People climbing to a raised cab pull themselves up by an upright on each side of the landing. The landing's floor is the datum. Each upright is held at its foot by a vertical steel plate that ends 47 mm above the floor and reaches 273 mm below it. A knee rail and a hand rail, both 25.4 mm tubes from the cab, end on it at 507 and 1,002 mm. A hand must close round it, gloved and wet, and it may be pulled with 1 kN at any height between the plate and the hand rail. It stands in rain and mud. The shop needs four a year.

A round tube gives a grip without edges. At 38.1 mm a gloved hand still closes round it, and the 25.4 mm rails can be welded to it with room for a fillet.

The rails hold it firmly only along their own length. Pulled across them, at worst it stands on its plate alone: 1 kN at the hand rail, 955 mm above the plate, makes 0.955 kNm. With a wall of 3.18 mm the section modulus is 2.8 cm³, which gives 340 MPa. S355 just stands that, and S235 would not; in fact the rails take part of the load.

It is 1,090 mm long. The foot starts 43 mm under the floor, so 90 mm lie along the plate for two long welds. The top ends 45 mm above the hand rail's middle. Both ends are sawn square, so standard plugs can keep water out.

CAD program (build123d, mm):

```python
"""Grab post. Its foot stands on z = 0, which lies 43 mm under the landing's floor.
GRAB_POST_Z gives both ends in the vehicle's heights, in which that floor lies at 1,833 mm."""

import math
from build123d import *

GRAB_POST = (38.1, 3.18)
GRAB_POST_Z = (1790, 2880)
CUT = Mode.SUBTRACT


def sin(degrees):
    return math.sin(math.radians(degrees))


def cos(degrees):
    return math.cos(math.radians(degrees))


def section_of(section, plane=Plane.XY):
    """The cross section of a round tube (diameter, wall) or a box tube (width, height, wall)."""
    with BuildSketch(plane) as ring:
        if len(section) == 2:
            Circle(section[0] / 2)
            if section[1]:
                Circle(section[0] / 2 - section[1], mode=CUT)
        else:
            width, height, wall = section
            RectangleRounded(width, height, 1.5 * wall)
            RectangleRounded(width - 2 * wall, height - 2 * wall, 0.5 * wall, mode=CUT)
    return ring.sketch


section = GRAB_POST
length = GRAB_POST_Z[1] - GRAB_POST_Z[0]
start = 0
end = 0

with BuildPart() as piece:
    extrude(section_of(section, Plane.XY.offset(-section[0])), amount=length + 2 * section[0])
    split(bisect_by=Plane((0, 0, 0), z_dir=(-sin(start), 0, cos(start))), keep=Keep.TOP)
    split(bisect_by=Plane((0, 0, length), z_dir=(-sin(end), 0, cos(end))), keep=Keep.BOTTOM)

result = piece.part
```
